In the palm of a prosthetic hand a motor lies beside its gearhead, and two equal spur stages join them. This is the larger wheel of each stage.

- Ratio 2:1 from a steel pinion of 14 teeth, module 0.3, 20° pressure angle and +0.3 profile shift.
- Shaft centres 6.3 mm apart.
- Shaft 2.5 mm in diameter, with one flat 1.05 mm from its centre. The flat ends at the wheel's place. The wheel must go on by hand, since one of the two shafts belongs to a delicate gearhead.
- The two stages lie 2.1 mm apart along the shafts and must not rub. The pocket round each wheel is 9.6 mm across.
- Up to 15,000 rpm in the first stage. Up to about 10 mN m in the second. Greased for life.
- 500 wheels a year.

Twice 14 gives 28 teeth. The pinion is shifted by +0.3 to avoid weak, undercut teeth, so this wheel takes -0.3 and the centres stay at 6.3 mm. Its outside is then 8.8 mm, inside the 9.6 mm pocket.

The face is 1.8 mm wide, which leaves 0.3 mm between the stages. The load is small: 10 mN m at a 4.2 mm radius is 2.4 N on the teeth. Free-cutting brass is enough and runs well on the steel pinion.

The bore has 0.02 mm of play on shaft and flat. The wheel slides on without force, stops where the flat ends and is bonded there. The flat carries the torque if the bond should fail. It lies under a tooth, where the rim is thickest.

The blank is turned and drilled to 2.1 mm. A reamer of the full 2.52 mm would cut away the flat, which stands 1.07 mm from the centre. So the whole bore is broached to its D shape, and the teeth are then hobbed on that bore so that they run true.

The part in CadQuery (millimetres):

```python
"""Transfer gear."""

import math
import cadquery as cq

BOND_FIT = 0.02
SPUR_MODULE = 0.3
GEAR_TEETH = 28
SPUR_SHIFT = 0.3
SPUR_W = 1.8
SPUR_BACKLASH = 0.04
GEAR_SEAT, GEAR_FLAT = 2.5, 1.05  # a transfer gear slides on by hand as far as its shaft's flat runs, and is bonded


def tooth_gap(module, teeth, width, shift=0.0, backlash=0.0, pressure_angle=20):
    """One involute tooth gap, lying on +X."""
    pitch, angle = module * teeth / 2, math.radians(pressure_angle)
    base, root, top = pitch * math.cos(angle), pitch + (shift - 1.25) * module, pitch + (shift + 1.12) * module

    def flank(r, side):
        roll = math.acos(min(base / r, 1))
        half = (math.pi / 2 - 2 * shift * math.tan(angle) + backlash / module) / teeth + math.tan(roll) - roll - math.tan(angle) + angle
        return (r * math.cos(half), side * r * math.sin(half))

    low = max(base, root)
    middle = (low + top) / 2
    gap = cq.Workplane("XY").moveTo(*flank(root, -1))
    if low > root:
        gap = gap.lineTo(*flank(low, -1))
    gap = (
        gap.threePointArc(flank(middle, -1), flank(top, -1))
        .threePointArc((top, 0), flank(top, 1))
        .threePointArc(flank(middle, 1), flank(low, 1))
    )
    if low > root:
        gap = gap.lineTo(*flank(root, 1))
    return gap.close().extrude(width)


def toothed(module, teeth, width, shift=0.0, backlash=SPUR_BACKLASH, pressure_angle=20):
    wheel = cq.Workplane("XY").circle(module * (teeth + 2 + 2 * shift) / 2).extrude(width)
    gap = tooth_gap(module, teeth, width, shift, backlash, pressure_angle)
    for k in range(teeth):
        wheel = wheel.cut(gap.rotate((0, 0, 0), (0, 0, 1), 360 * k / teeth))
    return wheel


def gear_bore():
    r, flat = (GEAR_SEAT + BOND_FIT) / 2, GEAR_FLAT + BOND_FIT
    half = math.sqrt(r**2 - flat**2)
    return (
        cq.Workplane("XY")
        .moveTo(flat, -half)
        .lineTo(flat, half)
        .threePointArc((-r, 0), (flat, -half))
        .close()
        .extrude(SPUR_W)
        .rotate((0, 0, 0), (0, 0, 1), -180 / GEAR_TEETH)  # the flat lies under a tooth
    )


gear = toothed(SPUR_MODULE, GEAR_TEETH, SPUR_W, -SPUR_SHIFT).cut(gear_bore())

result = gear
```
